Three places in the servo's gearbox need the same small plain bearing, 9,000 a year in all. Two carry the hardened 2.00 mm journals of a gear that turns at 2,550 rpm; the worse one takes about 85 N at stall. The third steadies the end of a fixed 2.01 mm pin, which pushes sideways with up to 200 N but does not turn.

Each sits in a blind hole in aluminium, 3.5 mm in diameter and 2.4 mm deep. Gears float against it endways, so it also needs a thrust face, 0.3 mm proud of the hole's mouth. At one place the mouth lies in a recess of 4.6 mm diameter. Pin and journals reach up to 2.1 mm in from the thrust face.

The pin and one journal are entered blind as the case is closed. There is grease at assembly and none later.

Hardened steel turning slowly in grease runs well in brass, and C360 turns quickly and cleanly in a run of 9,000. A ball bearing for a 2 mm journal would not leave room for its outer ring in a 3.5 mm hole.

The outside is 3.52 mm, a 0.02 mm press. The bore is 2.03 mm and closes by up to 0.01 mm when pressed in, which still leaves play on the 2.01 mm pin. Seat and bore are finished in one chucking, so they are concentric.

The bush is 2.2 mm long in all, which covers the journal and leaves room at the bottom of the hole. With the chamfers taken off, the fixed pin bears on about 1.75 mm of it and presses with 200 / (2.01 x 1.75) = 57 MPa, but does not rub. A flange, 4.4 mm across and 0.3 mm thick, is the thrust face and stops the pressing. A 0.15 mm chamfer guides the pin in.

The model, in CadQuery:

```python
"""Bush."""

import cadquery as cq

edge_break = 0.15
pin_d = 2.01
press = 0.02
running = 0.02
bush_d = 3.5
bush_bore = pin_d + running
bush_l = 1.9
bush_flange_d = 4.4
bush_flange_t = 0.3


def turned(*corners):
    """Half section of a round piece, from (diameter, height) corners."""
    return cq.Workplane("XZ").polyline([(d / 2, z) for d, z in corners]).close()


def bush_profile():
    """The bush's outside from the flange's thrust face on, as (diameter, height)."""
    length, seat_d = bush_flange_t + bush_l, bush_d + press
    return [(bush_flange_d, 0), (bush_flange_d, bush_flange_t), (seat_d, bush_flange_t), (seat_d, length - edge_break),
            (seat_d - 2 * edge_break, length)]


result = turned(
    (bush_bore, edge_break),
    (bush_bore + 2 * edge_break, 0),
    *bush_profile(),
    (bush_bore, bush_flange_t + bush_l),
).revolve(360, (0, 0, 0), (0, 1, 0))
```
